- The upper rim of an ultra-high-vacuum vessel, on which a removable lid seals. Heights are from the sealing face.
- Vessel shell below: 316L, rolled, 606 mm outside and 596 inside, so not perfectly round. Its upper end lies 24 mm down.
- Lid: 666 mm across, 34 mm thick, with 44 holes of 11 mm on a 637 mm circle for M10 bolts. A spigot of 595.6 mm reaches 4 mm down and centres it.
- Seal: a soft copper wire, 2 mm thick, on a 612 mm circle. It must end up 1.5 mm high.
- A small lug for a valve's stay joins the outside, 14 mm down.
- Loads: 13 kN from each bolt, 572 kN in all; air on the lid adds 30 kN.
- 5 × 10⁻¹¹ mbar inside; baked at 200 °C.
- 8 a year.

This ring must keep a copper wire evenly squeezed round almost two metres, and must join a rolled shell without leaking.

It is 316L like the shell, turned from a rolled ring, 666 mm outside and 34 thick. The bolts stand 45 mm apart, a third more than the thickness, so the ring hardly bends between them.

The wire's groove is 1.5 mm deep: when the faces meet, the wire has lost a quarter of its height and cannot be crushed further. At 3 mm the groove is wider than the flattened wire, about 2.1 mm, which leaves the copper room to spread.

The bore is 596 mm, flush with the shell inside, and takes the lid's spigot with 0.4 to spare. A socket below, 607.2 mm across and 10 deep, gives the shell 1.2 mm of room for its roundness.

Seal face, bore, groove and the 44 bolt holes are finished after welding, since the weld would pull a finished face out of flat.

The part in CadQuery (millimetres):

```python
"""Rim flange."""

import cadquery as cq

SHELL_R, WALL = 303, 5
LID_D = 666
LID_T = 34
LID_EDGE = 1.5
RIM_SOCKET = 10
RIM_PLAY = 1.2
LID_BOLTS, LID_CIRCLE, LID_HOLE = 44, 637, 11
WIRE_CIRCLE = 612
WIRE_T = 1.5
WIRE_GROOVE = 3


def bolt_holes(d, count, hole_d, depth):
    """A bolt circle whose holes straddle the x axis."""
    return (
        cq.Workplane("XY")
        .polarArray(d / 2, 180 / count, 360, count)
        .circle(hole_d / 2)
        .extrude(-depth)
    )


def weld_socket(d, mouth, floor, lead):
    """On the axis, its mouth toward -z."""
    return (
        cq.Workplane("XZ")
        .polyline([(0, mouth), (d / 2 + lead, mouth), (d / 2, mouth + lead), (d / 2, floor), (0, floor)])
        .close()
        .revolve(360, (0, 0, 0), (0, 1, 0))
    )


wire_groove = (
    cq.Workplane("XY")
    .circle((WIRE_CIRCLE + WIRE_GROOVE) / 2)
    .circle((WIRE_CIRCLE - WIRE_GROOVE) / 2)
    .extrude(-WIRE_T)
)

rim = (
    cq.Workplane("XY")
    .circle(LID_D / 2)
    .extrude(-LID_T)
    .edges("%CIRCLE")
    .chamfer(LID_EDGE)
    .cut(cq.Workplane("XY").circle(SHELL_R - WALL).extrude(-LID_T))
    .cut(weld_socket(2 * SHELL_R + RIM_PLAY, -LID_T, RIM_SOCKET - LID_T, LID_EDGE))
    .cut(wire_groove)
    .cut(bolt_holes(LID_CIRCLE, LID_BOLTS, LID_HOLE, LID_T))
)

result = rim
```
